Two M18 inductive sensors tell a rail cart that it nears either end of its travel. This part holds them, upright, beside the cart's side beam. Their axes must be 25 mm from the beam's flat inner face and 560 mm apart along it. They look down at steel flags whose tops are 60 mm above the floor, from 5 mm above them; each sensor is 40 mm long, threaded throughout, and comes with two nuts 24 mm across flats and 4 mm thick. The beam's lower edge is 90 mm above the floor. A cross beam stands 30 mm beyond the forward sensor. Expect vibration and the odd knock. Twenty a year.

The stopping points depend on the distance between the two sensors, so I hold both in one strip instead of setting two brackets by eye. The 560 mm is then a laser-cut dimension.

The strip is S235, 600 × 50 × 6 mm, welded by its long edge to the beam's face. Its width puts the sensors on its centreline, 25 mm out. Its length leaves 20 mm beyond each axis, enough for a nut and 10 mm short of the cross beam.

Set flush with the beam's lower edge, it lies from 90 to 96 mm above the floor. The sensors reach from 65 to 105 mm, so there is thread for a nut above and below, and the nuts set the 5 mm gap. The holes are 18.5 mm, plain. Standing out only 50 mm from a continuous weld, 6 mm plate will not tremble.

The model, in FreeCAD:

```python
"""Limit tab."""

import FreeCAD as App
import Part
from FreeCAD import Vector

SENSOR_D = 18
LIMIT_X = (620, 60)
LIMIT_TAB = (600, 50, 6)


def flat(length, width, thickness, *drillings):
    """A rectangular plate; each drilling is a diameter and its centres."""
    plate = Part.makeBox(length, width, thickness, Vector(-length / 2, -width / 2, 0))
    for d, points in drillings:
        for x, y in points:
            plate = plate.cut(Part.makeCylinder(d / 2, thickness + 2, Vector(x, y, -1)))
    return plate


result = flat(*LIMIT_TAB, (SENSOR_D + 0.5, [(x - sum(LIMIT_X) / 2, 0) for x in LIMIT_X]))
Part.show(result)
```
